The jaw of a recovery latch needs a bearing. The jaw is aluminium, 25.5 mm thick, with a reamed 19 mm bore. It swings 45° on a fixed duplex stainless pin of 16 mm, m6.

Under tow the pin carries 6.6 kN, and 13.2 kN when a wave snatches the line; the jaw doesn't turn while it is loaded. With no load, a light torsion spring must shut it every time, after months in salt water and without grease. The two metals should not touch in the bore. The latch works in sea water down to 3,000 m. One goes into each vehicle, and we build four a year.

The spring is weak and there is no grease, so the bearing must slide freely when wet. Acetal does, and it keeps the aluminium off the stainless pin. The sleeve is turned from rod, 25 mm long, so it stays within the jaw's thickness.

The snatch gives 13,200 / (16 × 25) = 33 MPa for a moment, and a steady tow half that. Acetal bears this because the jaw isn't turning under load.

The fit needs care, since the wall is only about 1.5 mm. The outside is 19.09 mm, so it presses into the 19 mm bore with 0.09 mm of interference, and the inside closes by about as much. I therefore turn the bore to 16.19 mm. Pressed in, it comes to 16.10 and leaves nearly 0.1 mm round the pin. A 0.5 mm chamfer leads it into the jaw.

CAD program (CadQuery, mm):

```python
"""Jaw bush."""

import cadquery as cq

PIVOT_D = 16
JAW_BUSH_D = 19
BUSH_FIT = 0.09  # an acetal bush is this much larger than its seat, and its bore closes by as much
bore = PIVOT_D + BUSH_FIT + 0.1
outside = JAW_BUSH_D + BUSH_FIT
length = 25
lead = 0.5
bore_chamfer = 0.3

result = (
    cq.Workplane("XZ")
    .polyline([
        (bore / 2, 0),
        (outside / 2 - lead, 0),
        (outside / 2, lead),
        (outside / 2, length),
        (bore / 2 + bore_chamfer, length),
        (bore / 2, length - bore_chamfer),
    ])
    .close()
    .revolve(360, (0, 0, 0), (0, 1, 0))
)
```
